This slide carries 80 kg along a level axis, 400 a year, round a fixed cover whose middle hangs at z=86.5 and whose lips, y=±51 to ±69.5, hang at z=77, sagging up to 2.3 mm (x, y from the slide's middle, z from the bed's sole). It sits on four guide blocks, 34 wide, tops at z=40, at x=±46, y=±54, with M4 on 26 squares and grease ports at x=±22; the nut's housing hangs at z=74 on M6 screws at x=14.5 and 34.5, y=±25, the nut's port at x=60.5, y=0, z=73.5. Tooling bolts on at z=97.5 by M8 at x=±50 and ±68, y=±78, with 6 mm dowels at x=0; two M5 nipples at x=±25, z=69.5 on the front, y=-84.5, hold the sensors' 1 mm flag and grease blocks and nut separately; a bearing housing 44 wide and 72.5 high passes beneath, the bed's rim is at z=60, and buffers strike at x=±68, y=±39, z=53 with 6.2 kN. Above them the cover's ledges, z=77 to 86.5 and out to y=±49, come within 13.5 mm of x=-68 and 16 mm of x=68 before the buffers give, by up to 8.5 mm.

The load sits above the cover and the guides below it, so the section is a saddle: two legs on the blocks, a deck between them, and wings that rise outside the cover. It is constant along the travel, so it is extruded in 6061-T6 and milled on its fitting faces.

The deck's top is at z=82 and the arms' at 72.5, each 4.5 mm under the cover. The tunnel, 64 mm wide, clears the bearing housing by 1.5 mm at the roof. The wings are 12.5 mm thick, enough for M8 threads 20 deep, and end 2 mm above the rim. They are 152 mm long; the legs are cut back to 136, where the buffers meet them.

A 3 mm edge inside one leg lines up the blocks of one rail. The load holes at x=±50 are drilled on through, to bolt the piece down for milling.

Grease runs in 3.3 mm drillings, with plugged mouths and O-ring seats at the five outlets. The blocks' ways branch from the middle, so all four are equally long.

The model, in FreeCAD:

```python
"""Carriage. A saddle that passes under the cover; its middle lies on x = 0."""

import math
import FreeCAD as App
import Part
from FreeCAD import Vector

PITCH = {3: 0.5, 4: 0.7, 5: 0.8, 6: 1, 8: 1.25}  # ISO 261 coarse
TAP_DRILL = {3: 2.5, 4: 3.3, 5: 4.2, 6: 5, 8: 6.8}
CLEAR = {3: 3.4, 4: 4.5, 5: 5.5, 6: 6.6, 8: 9}  # ISO 273 medium
COUNTERBORE = {4: 8, 5: 10, 6: 11, 8: 14}
DRILL_POINT, TAP_RUNOUT, REAM_STOCK, REAM_RUNOUT = 118, 3, 0.2, 1  # degrees, pitches, mm, mm
HOME_X = 124.5  # middle of the carriage at home, from the bed's motor end; here it only serves to place the nut
RAIL_Y = 54
RAIL_Z = 12
BLOCK_H = 28
BLOCK_W = 34
BLOCK_HOLES = 26
FEED_AT = 24
BLOCK_SPAN = 92
BLOCK_TOP = RAIL_Z + BLOCK_H
BASE_W = 170
LIP_Z = 77
RIB_Z = 86.5
COVER_ROOM = 4.5  # over the carriage; the cover's weight sags it 2.3 at most
NUT_FLANGE_T = 10
NUT_X = HOME_X + 55.5  # seat of its flange
CARRIAGE_L, WING_Y0, WING_Y1, WING_Z0, WING_Z1 = 152, 72, 84.5, 62, 97.5
WING_EDGE, WING_HEEL_R = 0.5, 1.5
ARM_Z, ARM_R = LIP_Z - COVER_ROOM, 3
DECK_Z, DECK_Y, DECK_R = RIB_Z - COVER_ROOM, 48, 1.5
TUNNEL_Y, TUNNEL_Z, LEG_L, DATUM_H = 32, 74, 136, 3
BAY_Y = 56  # so far out the deck is as short as the legs
DATUM_Y = RAIL_Y - BLOCK_W / 2  # the master rail's blocks lie against this edge
LOAD_Y, LOAD_SPANS, LOAD_TAP = 78, (100, 136), 20
LOAD_PIN_D, LOAD_PIN_DEEP = 6, 15  # H7
FIXTURE_SPAN = LOAD_SPANS[0]  # these holes are drilled on through: they bolt the wings down while the seats are milled
BLOCK_SCREW_Z, DECK_SINK = 65.5, 3.5
GALLERY_D, GALLERY_OVERRUN, OUTLET_D = TAP_DRILL[4], 1, 3
GALLERY_Z, LEG_GALLERY_Z, RISER_Y = (TUNNEL_Z + DECK_Z) / 2, 50, 40.5
GALLERY_TAP = 5.5
NUT_RING, NUT_RING_SEAT = (5.5, 2.5), 1.5  # O-rings, bore and cord, and the depth of their seats in the carriage
BLOCK_RING, BLOCK_RING_SEAT = (4, 1.5), 1.15
DECK_SCREWS = [(x, s * 25) for x in (-41, -21) for s in (-1, 1)]  # from the nut's seat
CORNER_R = 8.5
FLAG_HOLES, FLAG_HOLE_Z = 50, 69.5
FLAG_TAP, FLAG_RUNOUT = 10, 2  # M5, drilled so many pitches deeper
SIDES = (-1, 1)
DOWN = (0, 0, -1)
AHEAD = (1, 0, 0)
BACK = (-1, 0, 0)
FRONT = (0, -1, 0)
REAR = (0, 1, 0)


def facing(way, x, y, z):
    """A place whose z axis points that way, out of the work."""
    across = Vector(way[2], 0, way[0] + way[1])
    return App.Placement(Vector(x, y, z), App.Rotation(across, Vector(), Vector(*way), "ZXY"))


def placed(shape, place):
    return shape.transformed(place.toMatrix())


def corners(u, v):
    return [(a * u, b * v) for a in SIDES for b in SIDES]


def both_halves(half):
    """The whole outline from its +y half."""
    return [*half, *[(-y, z) for y, z in reversed(half)]]


def edges_at(shape, *points):
    """The long edges of a symmetric bar at these points of its +y half, on both sides."""
    centres = [(e, e.CenterOfMass) for e in shape.Edges]
    return [e for e, c in centres if any(math.dist((abs(c.y), c.z), p) < 0.01 for p in points)]


def blind_hole(d, deep, core=None, beyond=0):
    """What a drill takes out below z = 0: d wide for deep, then the core size for a little more, then its point."""
    r = (core or d) / 2
    step = [(r, -deep), (r, -deep - beyond)] if core else []
    tip = -deep - beyond - r / math.tan(math.radians(DRILL_POINT / 2))
    outline = [(0, 0), (d / 2, 0), (d / 2, -deep), *step, (0, tip), (0, 0)]
    profile = Part.Face(Part.makePolygon([Vector(x, 0, z) for x, z in outline]))
    return profile.revolve(Vector(0, 0, 0), Vector(0, 0, 1), 360)


def tapped(d, deep, pitches=TAP_RUNOUT):
    return blind_hole(d, deep, TAP_DRILL[d], pitches * PITCH[d])


def reamed(d, deep):
    return blind_hole(d, deep, d - REAM_STOCK, REAM_RUNOUT)


def plain_hole(d, deep):
    return Part.makeCylinder(d / 2, deep, Vector(0, 0, -deep))


def counterbored(size, sink):
    """A screw's way down from the deck, through all."""
    return plain_hole(CLEAR[size], DECK_Z).fuse(plain_hole(COUNTERBORE[size], sink)).removeSplitter()


BLOCKS = corners(BLOCK_SPAN / 2, RAIL_Y)
BLOCK_SCREWS = [(x + u, y + v) for x, y in BLOCKS for u, v in corners(BLOCK_HOLES / 2, BLOCK_HOLES / 2)]
NIPPLE_XS, FEED_X = [s * FLAG_HOLES / 2 for s in SIDES], BLOCK_SPAN / 2 - FEED_AT
INLETS = [((x, -WING_Y1, FLAG_HOLE_Z), FRONT, WING_Y1 - RISER_Y) for x in NIPPLE_XS]
GALLERIES = [  # each is plugged
    *[((x, -RISER_Y, BLOCK_TOP), DOWN, GALLERY_Z - BLOCK_TOP) for x in NIPPLE_XS],  # from each inlet up into the deck
    *[((x, DECK_Y, GALLERY_Z), REAR, DECK_Y + RISER_Y) for x in NIPPLE_XS],  # and across it
    ((LEG_L / 2, 0, GALLERY_Z), AHEAD, LEG_L / 2 - NIPPLE_XS[1]),  # the far nipple's goes on over the nut
    ((-LEG_L / 2, 0, GALLERY_Z), BACK, LEG_L / 2),  # the near one's goes to the middle, so that the four blocks have ways of one length:
    ((0, DECK_Y, GALLERY_Z), REAR, DECK_Y + RISER_Y),  # across,
    *[((0, s * RISER_Y, BLOCK_TOP), DOWN, GALLERY_Z - BLOCK_TOP) for s in SIDES],  # down each leg,
    *[((0, s * WING_Y0, LEG_GALLERY_Z), (0, s, 0), WING_Y0 - RISER_Y) for s in SIDES],  # out over its rail,
    *[((LEG_L / 2, s * RAIL_Y, LEG_GALLERY_Z), AHEAD, LEG_L / 2 + FEED_X) for s in SIDES],  # and along it
]
WING_PASSES = [(x, WING_Y1, z) for (x, y, z), _, _ in GALLERIES if y == DECK_Y]  # drill, tap and key reach the deck through the rear wing
NUT_OUTLET = (NUT_X + NUT_FLANGE_T / 2 - HOME_X, 0, TUNNEL_Z)
BLOCK_OUTLETS = [(x, y, BLOCK_TOP) for x, y in corners(FEED_X, RAIL_Y)]
OUTLETS = {"nut": ([NUT_OUTLET], GALLERY_Z - TUNNEL_Z, NUT_RING, NUT_RING_SEAT),
           "blocks": (BLOCK_OUTLETS, LEG_GALLERY_Z - BLOCK_TOP, BLOCK_RING, BLOCK_RING_SEAT)}


def carriage_bar():
    """The carriage's section, drawn out to its full length."""
    outline = both_halves([
        (TUNNEL_Y, TUNNEL_Z), (TUNNEL_Y, BLOCK_TOP), (WING_Y0, BLOCK_TOP), (WING_Y0, WING_Z0), (WING_Y1, WING_Z0),
        (WING_Y1, WING_Z1), (WING_Y0, WING_Z1), (WING_Y0, ARM_Z), (DECK_Y, ARM_Z), (DECK_Y, DECK_Z)])
    # the datum edge stands below the +y leg only
    outline[1:2] = [(TUNNEL_Y, BLOCK_TOP - DATUM_H), (DATUM_Y, BLOCK_TOP - DATUM_H), (DATUM_Y, BLOCK_TOP)]
    points = [Vector(-CARRIAGE_L / 2, y, z) for y, z in outline]
    bar = Part.Face(Part.makePolygon(points + points[:1])).extrude(Vector(CARRIAGE_L, 0, 0))
    bar = bar.makeFillet(ARM_R, edges_at(bar, (WING_Y0, ARM_Z)))
    bar = bar.makeFillet(DECK_R, edges_at(bar, (DECK_Y, ARM_Z), (DECK_Y, DECK_Z)))
    return bar.makeFillet(WING_HEEL_R, edges_at(bar, (WING_Y0, WING_Z0), (WING_Y1, WING_Z0)))


carriage = carriage_bar()
carriage = carriage.makeChamfer(WING_EDGE, [e for e in carriage.Edges if e.CenterOfMass.z > WING_Z1 - 0.01])

for s in SIDES:  # the legs' ends meet the buffers
    end = CARRIAGE_L - LEG_L
    carriage = carriage.cut(Part.makeBox(end, BASE_W, WING_Z0, Vector(s * CARRIAGE_L / 2 - end / 2, -BASE_W / 2, 0)))
for s in SIDES:  # bays for the buffers and the cover's ledges
    bay = Part.makeBox(LEG_L, 2 * BAY_Y, DECK_Z - WING_Z0, Vector(s * LEG_L - LEG_L / 2, -BAY_Y, WING_Z0))
    bay = bay.makeFillet(CORNER_R, [e for e in bay.Edges if e.BoundBox.ZLength > 1])
    carriage = carriage.cut(bay)
carriage = carriage.removeSplitter()

holes = []
for span in LOAD_SPANS:
    if span == FIXTURE_SPAN:
        hole = blind_hole(8, LOAD_TAP, TAP_DRILL[8], WING_Z1 - WING_Z0)
    else:
        hole = tapped(8, LOAD_TAP)
    holes += [hole.translated(Vector(x, y, WING_Z1)) for x, y in corners(span / 2, LOAD_Y)]
holes += [reamed(LOAD_PIN_D, LOAD_PIN_DEEP).translated(Vector(0, s * LOAD_Y, WING_Z1)) for s in SIDES]
for x, y in corners(FLAG_HOLES / 2, WING_Y1):
    holes.append(placed(tapped(5, FLAG_TAP, FLAG_RUNOUT), facing((0, y / WING_Y1, 0), x, y, FLAG_HOLE_Z)))
for x, y in BLOCK_SCREWS:  # square block 15 table
    holes.append(counterbored(4, DECK_Z - BLOCK_SCREW_Z).translated(Vector(x, y, DECK_Z)))
for x, y in DECK_SCREWS:
    holes.append(counterbored(6, DECK_SINK).translated(Vector(NUT_X - HOME_X + x, y, DECK_Z)))
for at in WING_PASSES:
    holes.append(placed(plain_hole(CLEAR[4], WING_Y1 - BAY_Y), facing(REAR, *at)))
for mouth, way, long in INLETS + GALLERIES:
    holes.append(placed(blind_hole(GALLERY_D, long + GALLERY_OVERRUN), facing(way, *mouth)))
for mouth, way, _ in GALLERIES:
    holes.append(placed(plain_hole(4, GALLERY_TAP), facing(way, *mouth)))
for places, long, (bore, cord), seat in OUTLETS.values():
    for at in places:
        holes.append(placed(blind_hole(bore + 2 * cord, seat, OUTLET_D, long - seat), facing(DOWN, *at)))
for hole in holes:
    carriage = carriage.cut(hole)

result = carriage.removeSplitter()
Part.show(result)
```
